Design the rear part of the outer shell over a steriliser's hot lid. Heights are from the deck, the rest from the chamber's axis.

150 mm forward it meets the front shell, 634 mm wide at 3 mm height and 114 mm high, with sides leaning in 1° and 25 mm top corners. Its ledge, 540 mm wide, reaches 9 mm under our top. The joint leans 1° forward as it rises, to 152 mm at the top.

A flat liner, 626 mm wide and ending 296 mm rearward, closes the underside. Four M4 pillars rise from it to 89 mm, at 280 mm left and right, 120 mm forward and 260 mm rearward. The insulated dome reaches 88 mm.

Two arms leave rearward, 222 to 230 mm off centre and up to 49 mm high, with a 5 mm cable outside the left one. Warm air must escape upward. No screws may show. Wiped with 70% ethanol; UL 94 V-0 if plastic. 600 a year.

The cover is a large, light shell with fixings, ribs and vents, and moulding gives all of these in one piece. It is PC-ABS V0 with 3.5 mm walls and 1° draft. Its resistance to ethanol needs a test.

Four short bosses hang from the ceiling and take M4 inserts on top of the pillars. The screws therefore go in from below, and the bosses stay far shorter than the cover is deep.

Ribs 12 mm deep stiffen the flat top and stay 10 mm above the dome's insulation. They are 1.8 mm thick at the tip, about half the wall, to limit sink marks. They begin 16 mm behind the joint, which leaves room for the front shell's ledge.

Warm air leaves through 28 slots, about 36 mm long and 4 mm wide, in two groups between the ribs. Two notches in the rear wall, 32 mm wide at the foot, pass the arms and the cable, with 2 mm above the arms.

The model, in build123d:

```python
"""Lid cover. z is measured from the floor, and the deck lies at z = 871; x runs to the right and y rearward from the chamber's axis. The nose is the front shell."""

from math import atan2, cos, degrees, radians, sin
from build123d import *

FRONT = -345
HEIGHT = 985
SEAM = 0.5
ARM_X, ARM_T, ARM_Z, ARM_TOP = 222, 8, 880, 920
COVER_HALF, COVER_Z, COVER_R, COVER_WALL, DRAFT = 317, 874, 25, 3.5, 1
NOSE_Y, JOINT_Y, COVER_REAR, NOSE_Z = FRONT + 3, -150, 300, 940
SLOPE = degrees(atan2(HEIGHT - NOSE_Z, JOINT_Y - NOSE_Y))
FACIA = Plane((0, NOSE_Y, NOSE_Z), (1, 0, 0), (0, -sin(radians(SLOPE)), cos(radians(SLOPE))))
VENTS_X, VENTS_Y = 203, 6
COVER_RIB, COVER_RIB_XS, COVER_RIB_YS = (1.8, 12), (-120, 0, 120), [VENTS_Y + 70 * k for k in range(-2, 4)]
PILLARS = {"cover": [(x, y, 80) for x in (-280, 280) for y in (-120, 260)], "nose": [(x, y, h) for y, h in ((-185, 80), (-295, 50)) for x in (-280, 280)]}
UP = (Align.CENTER, Align.CENTER, Align.MIN)
X = Vector(1, 0, 0)


def hood(inset, nose):
    """The outside of the nose or the cover, run on past their joint, or the room so far inside it."""
    front, rear = (NOSE_Y + inset, JOINT_Y + 20) if nose else (JOINT_Y - 20, COVER_REAR - inset)
    with BuildPart() as body:
        with BuildSketch(Plane((0, (front + rear) / 2, COVER_Z))):
            Rectangle(2 * (COVER_HALF - inset), rear - front)
        extrude(amount=130, taper=DRAFT)
        split(bisect_by=(FACIA if nose else Plane.XY.offset(HEIGHT)).offset(-inset), keep=Keep.BOTTOM)
        above = body.edges().filter_by(lambda e: e.center().Z > COVER_Z + 1)
        fillet(above.filter_by_position(Axis.Y, front if nose else front + 5, rear - 5), COVER_R - inset)
        if not nose:
            fillet(body.faces().sort_by(Axis.Y)[-1].edges().sort_by(Axis.Z)[1:], 6 - inset)
    return body.part


JOINT = Plane((0, JOINT_Y, COVER_Z), X, (0, cos(radians(DRAFT)), sin(radians(DRAFT))))


def pillar_bosses(which):
    """Bosses for M4 heat-set inserts, hanging from the ceiling."""
    with BuildPart() as bosses:
        with Locations([(x, y, ARM_Z + h) for x, y, h in PILLARS[which]]):
            Cone(5, 5.5, 30, align=UP)
            Cylinder(2.5, 9, align=UP, mode=Mode.SUBTRACT)
            Cone(2.5, 2, 30, align=UP, mode=Mode.SUBTRACT)
        add(hood(COVER_WALL / 2, which == "nose"), mode=Mode.INTERSECT)
    return bosses.part


def cover_ribs():
    (t, high), first = COVER_RIB, COVER_RIB_YS[0]
    across = [((0, y), (2 * COVER_HALF, t)) for y in COVER_RIB_YS]
    along = [((x, (first + COVER_REAR) / 2), (t, COVER_REAR - first)) for x in COVER_RIB_XS]
    with BuildPart() as ribs:
        for middle, size in across + along:
            with BuildSketch(Plane((*middle, HEIGHT - COVER_WALL - high))):
                Rectangle(*size)
            extrude(amount=high + 1, taper=-0.6)
        add(hood(COVER_WALL / 2, False), mode=Mode.INTERSECT)
    return ribs.part


with BuildPart() as cover:
    add(hood(0, False))
    add(hood(COVER_WALL, False), mode=Mode.SUBTRACT)
    split(bisect_by=JOINT.offset(SEAM))
    add([pillar_bosses("cover"), cover_ribs()])
    with BuildSketch(Plane((0, VENTS_Y, HEIGHT - COVER_WALL))):
        with GridLocations(2 * VENTS_X, 0, 2, 1), GridLocations(20, 67, 7, 2):
            SlotOverall(36, 4, rotation=90)
    extrude(amount=COVER_WALL, taper=3, mode=Mode.SUBTRACT)
    with BuildSketch(Plane((0, COVER_REAR, COVER_Z))):
        with GridLocations(2 * (ARM_X + ARM_T), 0, 2, 1):
            Rectangle(32, 20)  # the arms and the screen's cable pass here
    extrude(amount=ARM_TOP + 2 - COVER_Z, taper=3, mode=Mode.SUBTRACT)

result = cover.part
```
